- Brings the light of two indicator lamps from a circuit board to the front of a television.
- Datum: midway between the lamps, at the plane of the seats inside the cabinet; right as seen from the front.
- Lamps: 7.5 mm left and right of the datum, under 2 mm tall, on a board whose face is 10 mm behind the plane.
- Cabinet: a round hole in front of each lamp, 5.6 mm at the plane and slightly narrower forward, in a 9 mm seat.
- The front surface is bowed. It lies 8.1 mm forward of the plane at the left hole and 7.4 mm at the right.
- The ends should be flush with that surface.
- The board is fitted last and can press on the piece.
- No load but a fingertip. 200,000 a year.

Clear acrylic, injection moulded, makes both guides in one piece. A 24 x 9 mm flange, 2 mm thick, rests on the two seats. From it a 5 mm peg runs forward through each hole, with 0.3 mm of play all round. The pegs differ in length, 8.1 and 7.4 mm, so both end flush with the bowed front.

Behind the flange, 4 mm pegs end 8 mm back from the seat plane, 2 mm from the board, just clear of the lamps. A separate blade between them runs the full 10 mm and bears on the board. A fingertip's push therefore goes into the board and not into a lamp, and the piece needs no screw or glue.

All pegs taper away from the flange, where the mould parts. The gate is there too, so the ends that light passes through stay polished.

CAD program (OpenSCAD, mm):

```openscad
/*
Light guide.

Drawn in the television's coordinates: X to the right as seen from the front, Y rearward, Z up.
The brief's datum lies at (83.5, 12, 34).
*/

$fn = 96;

FACE_R = 2000;  // front and screen are bowed in plan
DRAFT = 0.7;
FIELD_DEPTH = 2.5;
KEY_Z = 34;
LAMP_X = [76, 91];
LAMP_D = 5;
SEAT_Y = 12;  // plane of the seats
KEY_BOARD_Y = 22;  // face of the board
BAR_T = 2;
eps = 0.01;

// How far the bowed front falls back at x.
function sag(x) = FACE_R - sqrt(FACE_R^2 - x^2);

function face_y(x) = sag(x) + FIELD_DEPTH;

// Stands its children on the seat at x, with their Z axis pointing rearward or forward.
module on_seat(x, forward = false) {
    translate([x, SEAT_Y, KEY_Z])
        rotate([forward ? 90 : -90, 0, 0])
            children();
}

// A round post: d across at the seat, narrowing along its length.
// Its root runs on past the seat by eps.
module pin(d, length) {
    translate([0, 0, -eps])
        cylinder(
            h = length + eps,
            r1 = d / 2 + eps * tan(DRAFT),
            r2 = d / 2 - length * tan(DRAFT)
        );
}

// A rectangular post: size across at the seat, narrowing along its length.
module drafted_bar(size, length) {
    inset = 2 * length * tan(DRAFT);
    linear_extrude(
        height = length,
        scale = [(size[0] - inset) / size[0], (size[1] - inset) / size[1]]
    )
        square(size, center = true);
}

middle = (LAMP_X[0] + LAMP_X[1]) / 2;

module light_guide() {
    union() {
        hull()
            for (x = LAMP_X)
                on_seat(x) cylinder(h = BAR_T, d = LAMP_D + 4);

        for (x = LAMP_X) {
            on_seat(x, forward = true) pin(LAMP_D, SEAT_Y - face_y(x));
            on_seat(x) pin(LAMP_D - 1, KEY_BOARD_Y - SEAT_Y - 2);
        }

        // rib, bears on the board
        on_seat(middle) drafted_bar([BAR_T, LAMP_D + 2], KEY_BOARD_Y - SEAT_Y);
    }
}

light_guide();
```
